- One of four landing legs of a 30 kg spraying drone, leaning 16° outward.
- Datum: where its axis meets the hub's underside; distances run down the axis.
- Hub socket: 20.12 mm bore, floor at 15 mm, M4 cross bolt at 37 mm.
- Knuckle for a cross tube: 20.12 mm bore right through, M4 cross bolt at 155.8 mm. Both bolts stand square to the plane of lean.
- Skid clamp: 20 mm seat, M4 bolt at 332.7 mm, lying in the plane of lean.
- The skid, an 18 mm tube, crosses the axis at 360.7 mm and mustn't be touched.
- Worst landing: 441 N straight up at the skid, 56 mm sideways from the knuckle.
- Lives in mud and crop chemicals. Yearly need: 600.

Three round seats call for a plain 20 mm tube, and only wall and material are left to settle. The knuckle sees 441 N x 56 mm = 25 N m. A 1.5 mm wall has a section modulus of 375 mm³, so the stress is 66 MPa, well inside what 6061-T6 stands. It is a stock size that needs only a saw and a drill.

The leg is 336 mm long. With its top on the socket's floor, that leaves 0.7 mm to the skid's wall, so a long tube can't push the skid out of its clamp.

Three 4.5 mm cross holes lie 22, 140.8 and 317.7 mm from the top, drilled in one jig so that all legs interchange. The upper two run square to the lean, where bending stress is least. The third is turned by 90 degrees and sits near the skid, where the moment is small. Black anodising protects the tube.

The model, in OpenSCAD:

```openscad
// Leg. It lies along +x with its top at x = 0, which is 15 mm down the axis from the brief's datum; z lies in the plane of lean.

$fn = 96;

PLATE_T = 2.28;
CLEAR_4 = 4.5;
ARM_Z = 390;
HUB_GAP = 50;
FLOOR_Z = ARM_Z - HUB_GAP / 2;
BELLY_Z = FLOOR_Z - PLATE_T;
LEG_D = 20;
LEG_WALL = 1.5;
SPLAY = 16;
SKID_Z = 16;
TUBE_D = 18;
CROSS_Z = 213;

// Distance along a leg from the hub's underside to the height z.
function down_leg(z) = (BELLY_Z - z) / cos(SPLAY);

CUP_FLOOR = 15;
CUP_BOLT = 37;
LEG_L = round(down_leg(SKID_Z) - CUP_FLOOR - TUBE_D / 2 - 0.5);
TEE_BOLT = 28;

ALONG_Y = [90, 0, 0];
ALONG_Z = [0, 0, 0];
eps = 0.1;

// Each hole: distance from the top, direction, diameter.
LEG_HOLES = [
    [CUP_BOLT - CUP_FLOOR, ALONG_Y, CLEAR_4],
    [down_leg(CROSS_Z) - CUP_FLOOR, ALONG_Y, CLEAR_4],
    [down_leg(SKID_Z) - CUP_FLOOR - TEE_BOLT, ALONG_Z, CLEAR_4]
];

module tube(d, wall, length) {
    rotate([0, 90, 0])
        difference() {
            cylinder(d = d, h = length);
            translate([0, 0, -eps])
                cylinder(d = d - 2 * wall, h = length + 2 * eps);
        }
}

difference() {
    tube(LEG_D, LEG_WALL, LEG_L);
    for (hole = LEG_HOLES)
        translate([hole[0], 0, 0])
            rotate(hole[1])
                cylinder(d = hole[2], h = 2 * LEG_D, center = true);
}
```
